Background: a steering chain runs in a channel along the underside of a dolly's wheel arm. Close the channel between its two chain wheels against fingers, grit and cables.

Measured from the arm's pivot axis, along its centre line:

1. The second axis is at 209.4 mm. The arm is 80 mm wide and the channel 64 mm.
2. The chain stays 3.2 mm inside the underside.
3. M4 threads in the underside lie at 60 and 150 mm, 36 mm to each side.
4. An 89 mm wheel at the pivot and a 68 mm hub at the second axis both hang below the arm. The cover must go on and off past them while they stay in place.
5. Another chain, fitted after the cover, passes 6 mm below the underside near the pivot. An index plunger, also fitted after the cover, stands 49 mm out of the hub's side, 7 mm below the underside, and turns with the hub.
6. Load: a knock from a boot. Damp, outdoors at times. 160 a year.

A flat plate is enough, since the chain already lies inside the arm. I use 1.5 mm 5052 sheet, laser-cut: it resists damp and needs no tool at this quantity. With low M4 button heads it takes under 4 mm of the 6 mm beneath the arm.

The plate runs from 30 to 189.4 mm and covers the arm's full 80 mm width, so it rests on both channel walls. Its ends are cut back by arcs of 93 and 72 mm diameter. These leave 2 mm round the wheel and the hub, so the cover goes straight past both while they stay in place; the other chain must be off, and the hub's plunger unscrewed or turned away from the plate.

Four 4.5 mm holes match the threads. The outer corners are rounded 3 mm, and tumbling takes the burr off the edges.

The part in build123d (millimetres):

```python
"""Chain cover."""

from math import pi, sin, sqrt
from build123d import *

GAUGE = 620
PIVOT = 161.9  # from each of the dolly's two upright middle planes to the arm's pivot axis; to the second axis it is GAUGE / 2
ARM = (GAUGE / 2 - PIVOT) * sqrt(2)
ARM_W = 80
CHAIN_PITCH = 9.525
RING_TEETH = 28
CHAIN_COVER_T, CHAIN_COVER_HOLES = 1.5, [(x, y) for x in (60, 150) for y in (-36, 36)]
CLUTCH_D = 68
CLEAR = {3: 3.4, 4: 4.5, 5: 5.5, 6: 6.6, 8: 9, 10: 11}
UP = (0, 0, 1)
DOWN = (0, 0, -1)
FOOT = (Align.CENTER, Align.CENTER, Align.MIN)
CUT = Mode.SUBTRACT


def facing(point, way):
    """A place whose z axis points along way."""
    return Plane(point, z_dir=way).location


def pegs(points, d, length, way=UP, mode=Mode.ADD):
    with Locations(*[facing(p, way) for p in points]):
        Cylinder(d / 2, length, align=FOOT, mode=mode)


def brick(x0, x1, y0, y1, z0, z1, r=0, mode=Mode.ADD):
    """A block between these planes, with upright corners of radius r."""
    with BuildSketch(Plane.XY.offset(z0)) as plan:
        with Locations(((x0 + x1) / 2, (y0 + y1) / 2)):
            RectangleRounded(x1 - x0, y1 - y0, r) if r else Rectangle(x1 - x0, y1 - y0)
    extrude(plan.sketch, z1 - z0, mode=mode)


def holes(points, d, depth, way=DOWN):
    pegs(points, d, depth, way, CUT)


def pitch_radius(teeth):
    return CHAIN_PITCH / 2 / sin(pi / teeth)


def tip_diameter(teeth):
    return round(2 * pitch_radius(teeth) + 4)


with BuildPart() as part:
    brick(30, ARM - 20, -ARM_W / 2, ARM_W / 2, 0, CHAIN_COVER_T, 3)
    holes([(0, 0, 0)], tip_diameter(RING_TEETH) + 4, CHAIN_COVER_T, UP)
    holes([(ARM, 0, 0)], CLUTCH_D + 4, CHAIN_COVER_T, UP)
    holes([(x, y, 0) for x, y in CHAIN_COVER_HOLES], CLEAR[4], CHAIN_COVER_T, UP)

result = part.part
```
